A forefinger key on the back of a phone gimbal's handle works a small switch inside. Measure outward from the tip of the switch's plunger.

- Plunger: 2.4 mm across, clicks at 1.8 N after 0.3 mm, and returns by its own dome.
- Handle wall: a barrel of 20.4 mm outer and 18.4 mm inner radius, whose axis lies 9.6 mm behind the plunger's tip. Toward the grip the inner face closes in, to 7.6 mm from the tip at 7.2 mm below the key's centre.
- Opening: round-ended, 9.8 x 13.8 mm outside and about 9.6 x 13.6 mm inside, long side along the handle.
- The key goes in from inside, before the switch, and must not fall out.
- The finger must find it without looking.
- Dry use, up to 40 °C. 50,000 a year.

The key is one PC-ABS moulding. Its body, 9.2 x 13.2 mm at the root, leaves at least 0.2 mm all round in the opening. The top stands 12.4 mm from the plunger, which is 1.6 mm proud of the barrel, and its edge is rounded by 1 mm for the finger.

A 1 mm flange of 11 x 14.4 mm is larger than the opening both ways, so the key cannot come out. Its outer face lies at 7.1 mm, clear of the wall where that closes in.

Solid, the body would sink as it cools. It is hollowed from behind, which leaves walls of about 1.3 mm and a 1.4 mm top. A central stem runs down from that top to the plunger. It tapers from 2.4 to 2.0 mm, so it draws from the mould and its end lies wholly on the plunger, to which it is glued. The mould parts at the flange, where any flash stays inside the handle.

The model, in CadQuery:

```python
"""Trigger."""

from math import radians, tan
import cadquery as cq

DRAFT = 1


def block(w, h, z0, z1):
    """A drafted pad or pocket, w x h at z0, with round ends."""
    return (
        cq.Workplane("XY", origin=(0, 0, z0))
        .slot2D(h, w, 90)
        .extrude(z1 - z0, taper=DRAFT)
    )


def post(d, z0, z1):
    """A drafted boss, d across at z0."""
    r1 = d / 2 - abs(z1 - z0) * tan(radians(DRAFT))
    return (
        cq.Workplane("XZ")
        .polyline([(0, z0), (d / 2, z0), (r1, z1), (0, z1)])
        .close()
        .revolve(360, (0, 0, 0), (0, 1, 0))
    )


key = (
    block(11, 14.4, 6.1, 7.1)
    .union(block(9.2, 13.2, 7.1, 12.4))
    .faces(">Z")
    .edges()
    .fillet(1)
    .cut(block(6.6, 10.6, 6.1, 11))
    .union(post(2.4, 11.1, 0))
)

result = key
```
